A floor fan's head stays where it is aimed by friction at its two pivots, and this part makes that friction. It sits between a flat steel bracket that turns with the head and the chromed face of the leg, 9 mm away and 29 mm wide at the pivot. On the bracket, centred on the axis, is a welded hexagon nut, 14 mm across flats and 6.5 mm high, from which an M8 stud runs out through the leg. A spring presses leg and bracket together with 375 N. The head's weight asks 0.5 Nm of each pivot, and we want about twice that from this part. It must turn with the head without any wind-up or spring-back. Two per fan, 100,000 a year, indoors.

PA6 is hard enough not to wind up, and it slides on chromed steel without grease. The block is injection moulded, 25 mm across and 9 mm thick.

A hexagon pocket, 14.4 mm across flats at its mouth, drops over the nut and makes the block turn with the head. It is 6.7 mm deep, so the nut's end stays 0.2 mm clear and the spring's force goes through the plastic. The stud passes an 8.3 mm hole.

The rubbing face is relieved by 0.3 mm inside 17 mm. That moves contact to the outer ring and raises the mean friction radius from about 8.6 to 10.3 mm. With a friction coefficient of 0.3 the block gives 375 × 0.3 × 10.3 mm = 1.2 Nm, at a pressure of about 1.8 MPa. Six 2.6 mm cores opposite the nut's flats thin the thick parts of the wall to about 1.4 mm on either side, so it cools more evenly, though 4.2 mm stays solid at the pocket's corners.

The model, in OpenSCAD:

```openscad
// Friction block. Hard, so that it doesn't wind up: the weld nut turns it, and the rim of its face rubs on the leg. Its pocket and cores open at z = 0, toward the bracket.

$fn = 96;

BLOCK_D = 25;
BLOCK_L = 9;
BLOCK_PLAY = 0.2;
BLOCK_RELIEF = 17;
BLOCK_CORE_D = 2.6;
WELD_NUT_AF = 14;
WELD_NUT_H = 6.5;
STUD_HOLE = 8.3;
DRAFT = 1;
ROOT_R = 0.5;

eps = 0.01;
deep = WELD_NUT_H + BLOCK_PLAY;
narrowing = deep * tan(DRAFT);

module block() {
    lean = 0.15;
    side = atan(lean / BLOCK_L);
    root_z = BLOCK_L - ROOT_R;
    root_x = BLOCK_D / 2 - lean * root_z / BLOCK_L - ROOT_R / cos(side);
    steps = 24;

    rotate_extrude()
        polygon([
            [0, 0],
            [BLOCK_D / 2, 0],
            for (i = [0:steps])
                let (a = side + (90 - side) * i / steps)
                    [root_x + ROOT_R * cos(a), root_z + ROOT_R * sin(a)],
            [0, BLOCK_L]
        ]);
}

module nut() {
    flat_r = WELD_NUT_AF / 2 + BLOCK_PLAY;
    translate([0, 0, -eps])
        cylinder(h = deep + eps, r1 = flat_r / cos(30), r2 = (flat_r - narrowing) / cos(30), $fn = 6);
}

module cores() {
    for (a = [30:60:330])
        rotate(a)
            translate([(WELD_NUT_AF + BLOCK_D) / 4 + 0.1, 0, -eps])
                cylinder(h = deep + eps, r1 = BLOCK_CORE_D / 2, r2 = BLOCK_CORE_D / 2 - narrowing);
}

module relief() {
    translate([0, 0, BLOCK_L - 0.3])
        cylinder(h = 0.3 + eps, d = BLOCK_RELIEF);
}

module stud() {
    translate([0, 0, -eps])
        cylinder(h = BLOCK_L + 2 * eps, d = STUD_HOLE);
}

difference() {
    block();
    nut();
    cores();
    relief();
    stud();
}
```
